A 25-way cable connector is soldered to the front of a circuit board. One bracket at each end of its flange ties it down and earths its shell to a bare land on the board. That makes 4,000 brackets a year.

Datum: the board's top face at the axis of a 3 mm tubular rivet, 5 mm behind the board's front edge. The flange's rear face stands 9.8 mm in front of the datum, square to the board. Its M3 fixing is 6.1 mm above the board, straight ahead of the rivet.

The flange and brackets stand in a panel window that reaches from 1.4 mm below to 13.6 mm above the board's top. From the fixing's axis there are 3.7 mm to the window's side and 3.4 mm to the connector's shell on the other.

A cable pushed on gives 80 N. The soldered contacts take about half, which leaves some 20 N rearward at each M3 fixing.

An angle of 1 mm DC01 steel does both jobs. It is laser-cut, bent once at a 1 mm inner radius, and plated with nickel, which stops rust, then thinly with black nickel for the colour. Both conduct.

The space beside the connector's shell allows a width of 6.5 mm. The upright is 12 mm high, inside the window, with a 3.4 mm hole for the M3 fixing. The foot is 14 mm long, so 4.2 mm of it lies behind the rivet. When the cable pushes the upright back, that tail bears on the board, and the rivet sees about 112 / 4.2 = 27 N.

The bending moment is 20 x 5.6 = 112 N mm. In the upright, 6.5 x 1² / 6 = 1.08 mm³ gives 103 MPa. Beside the 3.2 mm rivet hole only 3.3 mm of width is left, and the stress is about 200 MPa. That is close to soft steel's yield, so this spot has to be proved by a push test on the soldered connector.

CAD program (CadQuery, mm):

```python
"""Bracket. The origin is on the board's top, in the plane of the flange's rear face, 9.8 mm in front of the rivet's axis; +y points forward and +z up."""

import cadquery as cq

BOARD_D = 160
BOARD_T = 1.6
UNDER = 2.3  # solder side above the panel's edge
TOP = UNDER + BOARD_T
M3 = 3.2
CUT = 0.2
PANEL_H = 20
PANEL_T = 2.5
BACK = BOARD_D + 2.5
FRONT = BACK + PANEL_T
AXIS_Z = PANEL_H / 2
FLANGE_T = 0.8
FLANGE = FRONT + 0.6
BRACKET_Y = FLANGE - FLANGE_T
BRACKET_W = 6.5
BRACKET_T = 1
BRACKET_R = 1
BRACKET_H = 12
BRACKET_L = 14
RIVET_Y = 155
AXIS = AXIS_Z - TOP

BEND = BRACKET_R + BRACKET_T

bracket = (
    cq.Workplane("YZ")
    .moveTo(-BRACKET_L, 0)
    .lineTo(-BEND, 0)
    .tangentArcPoint((0, BEND), relative=False)
    .lineTo(0, BRACKET_H)
    .lineTo(-BRACKET_T, BRACKET_H)
    .lineTo(-BRACKET_T, BEND)
    .tangentArcPoint((-BEND, BRACKET_T), relative=False)
    .lineTo(-BRACKET_L, BRACKET_T)
    .close()
    .extrude(BRACKET_W / 2, both=True)
)
bracket = (
    bracket.copyWorkplane(cq.Workplane("XY").workplane(offset=BRACKET_T))
    .pushPoints([(0, RIVET_Y - BRACKET_Y)])
    .hole(M3)
)
bracket = (
    bracket.copyWorkplane(cq.Workplane("XZ").workplane(offset=BRACKET_T))
    .pushPoints([(0, AXIS)])
    .hole(M3 + CUT)
)

result = bracket
```
